In a robot's last joint a vacuum tube runs along the turning axis, through gears that work in grease. A fixed lining has to keep tube and grease apart.

Measure from the outer rear face of the wrist housing, toward the tool. The housing wall there is 5 mm thick with a 13 mm bore. Round the bore is a recess, 17 mm wide and 1.2 deep, for a 13 x 1.5 O-ring. The rear face is flat out to 48.5 mm across and has four M3 threads on a 41 mm circle.

Beyond the wall a hollow shaft of 14 mm bore spins at up to 2,500 rpm round the lining. From 67 to 70 mm a 12 mm lip seal turns with the tool flange and rubs on it. At 71 mm the tool's own space begins.

The tube is 6 mm thick, and its fitting 8.1 mm across corners. 1,500 wrists a year.

The lining is a thin tube with a flat collar: 6061-T6, turned in one piece, with the four collar holes drilled afterwards.

The tube is 12 mm outside and 9 mm inside. That leaves 1 mm all round to the spinning shaft, a wall of 1.5 mm, and a bore that passes the fitting's 8.1 mm corners. Through the housing wall it is 12.96 mm, a sliding fit that centres it.

The collar, 48 mm wide and 1.5 mm thick, lies on the rear face. It presses the O-ring into its recess and closes the grease in at that end. At the other end the lip seal does so.

The total length of 72.5 mm puts the tip exactly at 71 mm, 1 mm past the seal and out of the tool's way. Bare aluminium would wear under the seal's lip, so the surface should be anodised.

The part in build123d (millimetres):

```python
"""Wrist sleeve. z runs toward the tool from the collar's outer face; the housing's rear face is at z = 1.5."""

import math
from collections import namedtuple
from build123d import *

SLIP = 0.04
PITCH = {3: 0.5, 4: 0.7, 5: 0.8, 8: 1.25}
CLEAR = {3: 3.4, 4: 4.5, 5: 5.5, 8: 9}
BELL_TOP = 7
BELL_ROOF = 12
WRIST_SLEEVE_D, WRIST_SLEEVE_BORE, WRIST_SLEEVE_LENGTH, COLLAR_D, COLLAR_T, COLLAR_PCD = 13, 9, 72.5, 48, 1.5, 41
LIP_SEAL = (12, 16, 3)


def polar(r, angle, centre=(0, 0)):
    return centre[0] + r * math.cos(math.radians(angle)), centre[1] + r * math.sin(math.radians(angle))


def bolt_circle(d, count, start=None):
    return [polar(d / 2, (180 / count if start is None else start) + 360 * k / count) for k in range(count)]


def moved(plane, x=0, y=0, z=0, turn=0):
    return Plane(plane.location * Pos(x, y, z) * Rot(0, 0, turn))


def flipped(plane, z=0):
    return Plane(plane.location * Pos(0, 0, z) * Rot(180, 0, 0))


CUT = Mode.SUBTRACT
Holes = namedtuple("Holes", "plane spots d depth kind")  # kind: "drill", "ream" or "tap" go through, "blind" is tapped, "dowel" is blind and reamed


def disc(plane, d, z0, z1, spots=((0, 0),), mode=Mode.ADD, taper=0):
    with BuildSketch(plane.offset(z0)) as outline:
        with Locations(*spots):
            Circle(d / 2)
    extrude(outline.sketch, z1 - z0, taper=taper, mode=mode)


def figure(plane, points):
    """A closed outline; a third number rounds that corner."""
    with BuildSketch(plane) as outline:
        Polygon(*[p[:2] for p in points], align=None)
        for x, y, radius in (p for p in points if len(p) > 2):
            fillet(outline.vertices().sort_by_distance((x, y, 0))[0], radius)
    return outline.sketch


def turned(points, plane=Plane.XY, mode=Mode.ADD):
    """Revolves an outline of (radius, height) about the plane's normal."""
    revolve(figure(Plane(plane.origin, plane.x_dir, -plane.y_dir), points), Axis(plane.origin, plane.z_dir), mode=mode)


def drill(*sets):
    for plane, spots, d, depth, kind in sets:
        disc(plane, d, 0, -depth, spots, CUT)
        if kind == "blind":
            disc(plane, d - PITCH[d], 0, -depth - 3 * PITCH[d], spots, CUT)
        elif kind == "dowel":
            disc(plane, d - 0.2, 0, -depth - 1, spots, CUT)


Steps = namedtuple("Steps", "outside bore edge", defaults=((), 0.3))


def contour(steps, edge):
    """Steps as (radius, height), chamfered at both ends; a bore's edge is negative."""
    points = [(d / 2, z) for (d, top), (_, bottom) in zip(steps, [(0, 0), *steps]) for z in (bottom, top)]
    (r0, z0), (r1, z1) = points[0], points[-1]
    return [(r0 - edge, z0), (r0, z0 + abs(edge)), *points[1:-1], (r1, z1 - abs(edge)), (r1 - edge, z1)]


def stepped(steps):
    bore = contour(steps.bore, -steps.edge) if steps.bore else [(0, 0), (0, steps.outside[-1][1])]
    turned(contour(steps.outside, steps.edge) + bore[::-1], moved(Plane.XY, turn=185))


WRIST_SLEEVE = Steps([(COLLAR_D, COLLAR_T), (WRIST_SLEEVE_D - SLIP, COLLAR_T + BELL_ROOF - BELL_TOP), (LIP_SEAL[0], WRIST_SLEEVE_LENGTH)], [(WRIST_SLEEVE_BORE, WRIST_SLEEVE_LENGTH)])
COLLAR_HOLES = Holes(flipped(Plane.XY), bolt_circle(COLLAR_PCD, 4), CLEAR[3], COLLAR_T, "drill")

with BuildPart() as part:
    stepped(WRIST_SLEEVE)
    drill(COLLAR_HOLES)

result = part.part
```
